On each side of a tracked robot, this part takes 75 Nm, 110 Nm at peak, from a gearbox to the track's sprocket. All positions are from the track's middle plane. The gearbox's hollow shaft, bore 25 mm with a keyway for an 8 × 7 × 50 mm key, lies from 83.5 to 175.5 mm inboard; the robot's middle is at 177 mm. A 6205 bearing sits at 62 to 77 mm inboard, and a seal for a 30 mm surface at 53 to 60 mm. The sprocket's hub, bore 25 mm, reaches from 35 mm inboard to 60 mm outboard, is driven by a 10 mm cross pin 48 mm outboard, and must turn freely once the pin is drawn. The track pulls sideways with up to 5.4 kN at the datum. Soil and water reach the outer end; 200 are needed a year.

Bending governs: 5.4 kN acts 69.5 mm from the bearing's middle, which makes 375 Nm and about 245 MPa in a 25 mm shaft. Torsion at peak adds about 36 MPa. 42CrMo4, quenched and tempered, leaves a good margin for shocks and can be induction-hardened where the seal runs.

It leaves none for steady work at 5.4 kN, because the bending reverses with every turn. The circlip groove beside the bearing is 23.9 mm in diameter and sees up to 280 MPa. With a notch factor of about 3 it endures only some 165 MPa, which 3.2 kN at the datum already causes. So 5.4 kN may come only as an occasional shock, and the steady pull must be shown to stay below 2.1 kN, which leaves a safety factor of 1.5, before the shaft is made. The corner between bearing seat and collar sees 218 MPa. Sharp, it would have a notch factor of about 3 too and endure only some 165 MPa. Its 0.8 mm radius, which the bearing's own 1 mm corner clears, brings the factor down to about 2 and so allows some 245 MPa; the groove remains the weak spot.

The shaft is turned, 232 mm long. A collar 30 mm in diameter and 27 mm long does three jobs: its hardened, ground surface carries the seal, its inner end locates the bearing and its outer end the hub. Circlips in 1.3 mm grooves hold bearing and hub on their other sides.

The bearing's seat is 25.01 mm for a light press. The hub's journal is 24.95 mm over its zinc plating, so the hub turns on it when the pin is out. It is greased, so that soil and water don't rust it fast. Keyway and 10.2 mm pin hole face the same way and are cut in one set-up.

The part in build123d (millimetres):

```python
"""Drive shaft. Keyed in the gearbox, and pinned to the sprocket's hub. The seal runs on its collar."""

from build123d import *

PLATE = 3
TRACK_X = 177
HULL_X = 94
HULL_IN = HULL_X - PLATE
DRIVE_PLATE_T = 6
GEARBOX_HALF = 43.5
GEARBOX_X = HULL_IN - GEARBOX_HALF
HOUSING_X = HULL_IN + DRIVE_PLATE_T
SHAFT_BEARING_AT = 3
SHAFT_BEARING_W = 15
SHAFT_BEARING_OUT = SHAFT_BEARING_AT + SHAFT_BEARING_W
SHAFT_CLIP_D = 23.9
SHAFT_CLIP_SLOT = 1.3
SHAFT_D = 25
SHAFT_FIT = 0.02
SHAFT_PRESS = 0.01
HUB_FIT = 0.05
SHAFT_IN = 10
SHAFT_COLLAR = 30
SHAFT_CORNER = 0.8  # between bearing seat and collar; the bearing's own corner is 1 mm
KEY_L = 50
KEY_W = 8
KEY_H = 7
KEY_IN_SHAFT = 4
SPROCKET_HALF = 35
PIN_BORE, PIN_AT, HUB_END, HUB_FLOAT = 10.2, 48, 60, 0.2


def outline(points, plane=Plane.XY):
    with BuildSketch(plane) as sketch:
        Polygon(*points, align=None)
    return sketch.sketch


def solid_of(profile):
    """The half section of a turned piece without a bore."""
    return outline([(0, profile[0][1]), *profile, (0, profile[-1][1])], Plane.XZ)


WALL_Z = HOUSING_X - TRACK_X
SHAFT_R, SEAT_R, JOURNAL_R = (SHAFT_D - SHAFT_FIT) / 2, (SHAFT_D + SHAFT_PRESS) / 2, (SHAFT_D - HUB_FIT) / 2
SHAFT_START, SHAFT_BACK, SHAFT_END, KEY_Z = SHAFT_IN - TRACK_X, WALL_Z + SHAFT_BEARING_OUT, HUB_END + 5, GEARBOX_X - TRACK_X
SHAFT_GROOVES = (WALL_Z + SHAFT_BEARING_AT - SHAFT_CLIP_SLOT, HUB_END + HUB_FLOAT)
SHAFT_PROFILE = [(JOURNAL_R - 1, SHAFT_END), (JOURNAL_R, SHAFT_END - 1), (JOURNAL_R, -SPROCKET_HALF), (SHAFT_COLLAR / 2 - 0.3, -SPROCKET_HALF),
                 (SHAFT_COLLAR / 2, -SPROCKET_HALF - 0.3), (SHAFT_COLLAR / 2, SHAFT_BACK + 1.5), (SHAFT_COLLAR / 2 - 0.5, SHAFT_BACK), (SEAT_R, SHAFT_BACK),
                 (SEAT_R, SHAFT_GROOVES[0] + 1), (SHAFT_R, SHAFT_GROOVES[0] + 0.3), (SHAFT_R, SHAFT_START + 3), (SHAFT_R - 1.2, SHAFT_START)]

with BuildPart() as shaft:
    revolve(solid_of(SHAFT_PROFILE))
    collar_face = shaft.edges().filter_by(GeomType.CIRCLE).filter_by(lambda e: abs(e.center().Z - SHAFT_BACK) < 0.01)
    fillet(collar_face.sort_by(SortBy.RADIUS)[0], SHAFT_CORNER)
    with BuildSketch(Plane.XZ), Locations([(SHAFT_CLIP_D / 2, z) for z in SHAFT_GROOVES]):
        Rectangle(2, SHAFT_CLIP_SLOT, align=Align.MIN)
    revolve(mode=Mode.SUBTRACT)
    with BuildSketch(Plane.YZ.offset(SHAFT_D / 2 - KEY_IN_SHAFT)), Locations((0, KEY_Z)):
        SlotOverall(KEY_L, KEY_W, rotation=90)
    extrude(amount=KEY_H, mode=Mode.SUBTRACT)
    with Locations(Pos(0, 0, PIN_AT) * Rot(0, 90, 0)):
        Hole(PIN_BORE / 2)

result = shaft.part
```
